Once a rack console's screen is pulled right out and raised, it must not run back into the rack. Please design the left-hand catch; we build 2,000 a year.

All sizes are with the screen right out: x is the distance left of centre, y back from the ear's front, z up from the underside. You are clamped between the screen's carrier and its slide, whose face is at x 203.8, by M3 screws at y -30 and 50, z 21.8. The frame's lip has its edge at x 205.5, z 40.4 to 42.4, with a notch from y 9 to 14, out to x 209.5. The moving slide member reaches up to z 35.8. The fixed one starts at y 22 and reaches z 39.3.

On the way out you rub along the lip's edge, and at the end you must enter the notch unaided. A fingertip frees you. Expect a 25 N push.

A single leaf does everything here: it is its own spring, pivot and stop. It is 0.8 mm stainless spring steel 301, cut flat, bent and tumbled.

The lower part is a flat plate with the two screw holes. Above the slide, a tongue 45 mm long reaches back to y 12, leaving 2 mm before the notch's rear wall. It is bent 4 degrees further out than it sits on the lip, so the tip moves about 45 x tan 4° = 3 mm into the 4 mm notch. Held back against the lip, its root sees about 3 x 190,000 x 3.1 x 0.8/(2 x 45²) = 350 MPa, and holding it there takes roughly 5 N at the tip. A finger can't reach the tip, 12 mm behind the ear's front. It presses at about y -7, 26 mm from the root, where the tongue is 6.7 mm high and its second moment is 6.7 x 0.8³/12 = 0.286 mm⁴. To bring the tip back 3.1 mm it needs about 6 x 190,000 x 0.286 x 3.1/(26² x (3 x 45 - 26)) = 14 N, still an easy push. The root then sees about 14 x 26/(6.7 x 0.8²/6) = 510 MPa, which spring-hard 301 bears.

The tongue's lower edge rises towards the tip, where it passes 0.5 mm above the fixed slide member. The bend has a wide 20 mm radius.

The model, in CadQuery:

```python
"""Left screen latch, drawn with the screen pushed in: y is 450 more than with it right out, and left of centre is -x."""

import math

import cadquery as cq

CLEAR = 3.4
LEAF_THICK = 0.8
HEIGHT = 43.6
MID = HEIGHT / 2
FRAME_X = 218.5
FRAME_THICK = 2
INSIDE_X = FRAME_X - FRAME_THICK
LIP_X = 205.5
LIP_Y = 9
LIP_NOTCH = (4, 5)
SCREEN_SLIDE = dict(high=35, deep=12.7, front=22, end=536, inner=375, strokes=(110, 340))
SCREEN_INNER_Y = (420, 500)
CARRIER_X = INSIDE_X - SCREEN_SLIDE["deep"] - LEAF_THICK
LUG_Y = (406, SCREEN_INNER_Y[1] + 7)
LUG_Z = (MID - 4.5, 36.5)
LATCH_ROOT, LATCH_TOP, LATCH_GAP = 417, HEIGHT - 0.4, 2
LATCH_TIP = LIP_Y + LIP_NOTCH[1] + sum(SCREEN_SLIDE["strokes"]) - LATCH_GAP
BEND_RADIUS = 20


def make_right_screen_latch():
    """Drawn as it rides on the frame's lip. With the screen right out it springs 3 mm into the notch in the lip's end; a finger presses it back."""
    face, (front, rear), (low, root) = CARRIER_X + LEAF_THICK, LUG_Y, LUG_Z
    angle = math.atan2(LIP_X - face, LATCH_TIP - LATCH_ROOT)
    bend_y = LATCH_ROOT - BEND_RADIUS * math.tan(angle / 2)
    outer = BEND_RADIUS + LEAF_THICK

    def on_bend(radius, turn):
        """Point on the bend, the given turn after its start."""
        return (face + BEND_RADIUS - radius * math.cos(turn), bend_y + radius * math.sin(turn))

    leaf = (
        cq.Workplane("XY")
        .workplane(offset=root)
        .moveTo(face, front)
        .lineTo(face, bend_y)
        .threePointArc(on_bend(BEND_RADIUS, angle / 2), on_bend(BEND_RADIUS, angle))
        .lineTo(LIP_X, LATCH_TIP)
        .lineTo(LIP_X - LEAF_THICK * math.cos(angle), LATCH_TIP + LEAF_THICK * math.sin(angle))
        .lineTo(*on_bend(outer, angle))
        .threePointArc(on_bend(outer, angle / 2), on_bend(outer, 0))
        .lineTo(CARRIER_X, front)
        .close()
        .extrude(LATCH_TOP - root)
    )
    # clears the slide
    clearance = (
        cq.Workplane("YZ")
        .workplane(offset=CARRIER_X)
        .polyline([(LATCH_ROOT + 3, root), (LATCH_TIP, root), (LATCH_TIP, root + 3.3)])
        .close()
        .extrude(LIP_X - CARRIER_X)
    )
    lug = (
        cq.Workplane("YZ")
        .workplane(offset=CARRIER_X)
        .polyline([(front, low), (rear, low), (rear, 30), (LATCH_ROOT - 2, 30), (LATCH_ROOT - 2, root), (front, root)])
        .close()
        .extrude(LEAF_THICK)
    )
    screws = (
        cq.Workplane("YZ")
        .workplane(offset=CARRIER_X - 1)
        .pushPoints([(y, MID) for y in SCREEN_INNER_Y])
        .circle(CLEAR / 2)
        .extrude(LEAF_THICK + 2)
    )
    return leaf.cut(clearance).union(lug).cut(screws)


part = make_right_screen_latch()

result = part.mirror("YZ")
```
